If the rotor of a benchtop centrifuge bursts at 14,000 rpm, its 8.2 kJ must stay inside a wall round the cooled chamber, and 2,000 are needed a year. Measured from the rotor's axis and the base plate's top, the rotor body spans heights of 96 to 144 mm, its hub, lid and knob reach up to 169 mm, a foam jacket of 161.7 mm radius fills the inside, a bulkhead stands 167 mm in front, a steel ring lies 172 mm up, and six 12 mm steel posts stand at 172 mm radius, at 45, 75, 105, 135, 225 and 315° anticlockwise from the right. Clear ways are needed from the base up for a condensate tray (180°, 104 x 20 mm), the motor's warm air (90°, 70 x 50 mm) and cables (210 and 330°, 30 x 24 mm), and from the top down for a lagged suction line (30.5°, 48 x 23 mm); the surroundings are damp.

Fragments can leave in any direction, so the wall is a plain cylinder without corners. It is 4 mm S235 sheet, laser cut with its openings, rolled to 166 mm outside radius and welded along one seam, which is ground flush. Mild steel stretches far before it tears, and that is what absorbs a burst.

The band that faces the rotor holds 2π x 164 x 4 x 48 = 198,000 mm³ of steel. Stretched by 20% at 235 MPa, it takes 9.3 kJ, against 8.2 kJ stored. That assumes the whole band shares the work, so a burst test must confirm it.

No opening lies level with the rotor body. The tallest lower one ends at 50 mm, 46 mm below the rotor body, and the suction line's notch begins at 149 mm, 5 mm above it. The hub, the thin lid and the knob do reach the notch's height, so the burst test must also show that no piece of them leaves through it.

The outside just touches the six posts, so they can be welded to it. Zinc plating follows, so that the welds are covered too.

The model, in OpenSCAD:

```openscad
// Guard.

$fn = 360;

WALL = 3;
DECK = 225;
BASE = 44;  // top of the steel base
BASE_T = 6;
GUARD_R = 166;
GUARD_T = 4;
GUARD_TOP = DECK - WALL - BASE_T;
CABLE_ANGLES = [-30, 210];
CABLE_GATE = [30, 24];
TRAY_GATE = [104, 20];
AIR_GATE = [70, 50];
COIL_PITCH = 15;
COIL_TURNS = 4;
COIL_Z = 142;
COIL_TOP = COIL_Z + COIL_TURNS * COIL_PITCH;
eps = 0.01;

// Ways through jacket and guard for the tray, the motor's warm air, the cables and the suction line: [angle, width, from z, to z].
low_gates = [[180, TRAY_GATE], [90, AIR_GATE], for (a = CABLE_ANGLES) [a, CABLE_GATE]];
gates = [
    for (g = low_gates) [g[0], g[1][0], BASE - eps, BASE + g[1][1]],
    [30.5, 48, COIL_TOP - 9, GUARD_TOP + eps]
];

// A cutter through the guard's wall, its width measured along the middle of the wall.
module gate(angle, width, low, high) {
    arc = width / (GUARD_R - GUARD_T / 2) * 180 / PI;
    rotate([0, 0, angle - arc / 2])
        rotate_extrude(angle = arc)
            translate([GUARD_R - 2 * GUARD_T, low])
                square([4 * GUARD_T, high - low]);
}

difference() {
    rotate_extrude()
        translate([GUARD_R - GUARD_T, BASE])
            square([GUARD_T, GUARD_TOP - BASE]);
    for (g = gates)
        gate(g[0], g[1], g[2], g[3]);
}
```
